A small acetal chain sprocket in a pipe crawler must take up to 0.88 Nm, its gearmotor's stall torque, from a 3 mm steel shaft with a flat 1 mm from its axis, and 30 pieces a year are needed to join the two. Measured from the middle plane of the teeth, the sprocket's plain 6.92 mm bore runs from 1.25 mm on the motor's side to 2.7 mm on the outer side, and the shaft passes right through. The sprocket must come off the shaft with its chain still on, so a 1.3 mm hole in it leads a straight key to the flat, 0.7 mm outward of the middle plane and leaning 8 degrees outward.

The flat decides the material. Its half width is 1.12 mm, and the set screw's hole and the lead-in leave about 2.2 mm2 of each half. The middle of that area lies 0.68 mm from the axis, so 0.88 Nm presses on it with 1300 N, or about 600 MPa if it spreads evenly. That crushes acetal. Cold-drawn free-cutting steel yields at 440 MPa or more in bar this thin, and bears about 1.5 times that, 660 MPa, on a face with solid metal behind it. So steel holds, but with only some 10% to spare, and a stall can mark it at the flat's edges.

I turn the hub from cold-drawn free-cutting steel, 7 mm across and 3.95 mm long, and knurl it for a press fit in the 6.92 mm bore. The chamfers leave 3.35 mm of knurl, where the torque shears the acetal with only 880 / (2 pi x 3.5² x 3.35) = 3.4 MPa.

The D bore is milled with 0.04 mm of play. A rounded relief at each end of the flat clears the shaft's corners.

An M2 thread meets the flat on the axis of the sprocket's key hole. The wall there is 2.5 mm thick, so a 2 mm set screw lies wholly inside it. The screw goes in before the hub is pressed home, and can't leave through a 1.3 mm hole. Both rims have 0.3 mm chamfers, and the bore has a lead-in on the motor's side.

CAD program (CadQuery, mm):

```python
"""Sprocket hub. The middle plane of the sprocket's teeth lies on z = 0, and the motor toward -z. At the motor's stall torque the flat bears about 600 MPa, and the knurl shears the acetal with 3.4 MPa."""

import math
import cadquery as cq

SHAFT_D = 3
SHAFT_FLAT = 1
SHAFT_FLAT_W = 2 * math.sqrt((SHAFT_D / 2) ** 2 - SHAFT_FLAT ** 2)
TOOTH_W = 2.5
HUB_TOP = 2.7
HUB_EDGE = 0.3
SHAFT_FIT = 0.04  # play of a drive motor's shaft in its hub
STEEL_HUB_D = 7
BORE_RELIEF_D = 1.5  # clears the corners of the D shaft
GRUB_D = 2
SPROCKET_GRUB_Z = 0.7
GRUB_TILT = 8
LEAD_IN = 0.3
GRUB_AXIS = cq.Plane(
    origin=(SHAFT_FLAT, 0, SPROCKET_GRUB_Z),
    xDir=(0, 1, 0),
    normal=(math.cos(math.radians(GRUB_TILT)), 0, math.sin(math.radians(GRUB_TILT))),
)  # in a drive sprocket: z runs outward from the shaft's flat


def lead_in(diameter, z):
    """Chamfers the mouth of a hole that runs up from z."""
    return cq.Workplane(
        obj=cq.Solid.makeCone(
            diameter / 2 + LEAD_IN, diameter / 2 - 2 * LEAD_IN, 3 * LEAD_IN, pnt=cq.Vector(0, 0, z)
        )
    )


def shaft_section(play=0.0):
    """The N20's D shaft, with its flat toward +x."""
    return (
        cq.Sketch()
        .circle((SHAFT_D + play) / 2)
        .push([(SHAFT_FLAT + play / 2 + SHAFT_D / 2, 0)])
        .rect(SHAFT_D, SHAFT_D * 2, mode="s")
        .reset()
    )


bore = (
    shaft_section(SHAFT_FIT)
    .push([(SHAFT_FLAT + (SHAFT_FIT - BORE_RELIEF_D) / 2, 0)])
    .slot(SHAFT_FLAT_W, BORE_RELIEF_D, angle=90)
    .reset()
    .clean()
)

# M2 set screw onto the flat
grub = (
    cq.Workplane(GRUB_AXIS)
    .workplane(offset=-SHAFT_FLAT)
    .circle(GRUB_D / 2)
    .extrude(STEEL_HUB_D)
)

hub = (
    cq.Workplane("XY")
    .workplane(offset=-TOOTH_W / 2)
    .circle(STEEL_HUB_D / 2)
    .extrude(HUB_TOP + TOOTH_W / 2)  # the knurl is drawn smooth
    .edges("%CIRCLE")
    .chamfer(HUB_EDGE)
    .cut(cq.Workplane("XY").placeSketch(bore).extrude(HUB_TOP, both=True))
    .cut(lead_in(SHAFT_D, -TOOTH_W / 2))
    .cut(grub)
)

result = hub
```
